A vacuum interrupter is a ceramic tube with a closure at each end. Design one closure that serves both ends.

The tube is alumina, 90 mm outside and 79 mm inside, with metallised end faces. Your outer face lies 16 mm beyond the tube's end. A round opening of 30 mm in the middle takes the fixed stem at the top and the moving stem's plastic guide at the bottom. Inside the lower closure a bellows, 43 mm outside and 31 mm inside, is sealed to it round the opening. Outside, the interrupter stands on a flat copper land 66 mm across.

Outside air presses on it with 0.1 MPa. The joints must hold a high vacuum for ten years, also after casting in resin. The stems carry 630 A at 50 Hz through the opening.

Each breaker has three interrupters, so we need 12,000 a year.

Steel shrinks more than alumina as the brazed joint cools, and a thick flange on the ceramic could crack it. So the closure is a drawn cup that meets the tube only with the edge of its 1.5 mm wall. The wall is 16 mm high and can bend inward a little.

The cup is 86 mm across, which puts its wall in the middle of the ceramic's 5.5 mm end face. That leaves 2 mm on each side for the braze to form a fillet.

At 12,000 a year blanking, drawing, trimming and piercing pay for their tools, and a drawn cup has no seam that could leak. Stainless 304L draws well, and its low carbon keeps it from forming carbides in the brazing furnace. It is hardly magnetic, so the current through the opening heats it little.

The floor stays flat to a radius of 38.5 mm, enough for the bellows inside and the 66 mm land outside.

CAD program (CadQuery, mm):

```python
"""End cup, as it sits at the tube's lower end: its outer face lies on z = 0, and the tube's end on z = 16."""

import cadquery as cq

END_CUP_H = 16
END_CUP_T = 1.5
END_CUP_R = 43
END_CUP_HOLE = 30


def make_end_cup():
    return (
        cq.Workplane("XY")
        .circle(END_CUP_R)
        .extrude(END_CUP_H)
        .faces("<Z")
        .edges()
        .fillet(3 * END_CUP_T)
        .faces(">Z")
        .shell(-END_CUP_T)
        .faces("<Z")
        .workplane(origin=(0, 0, 0))
        .hole(END_CUP_HOLE)
    )


result = make_end_cup()
```
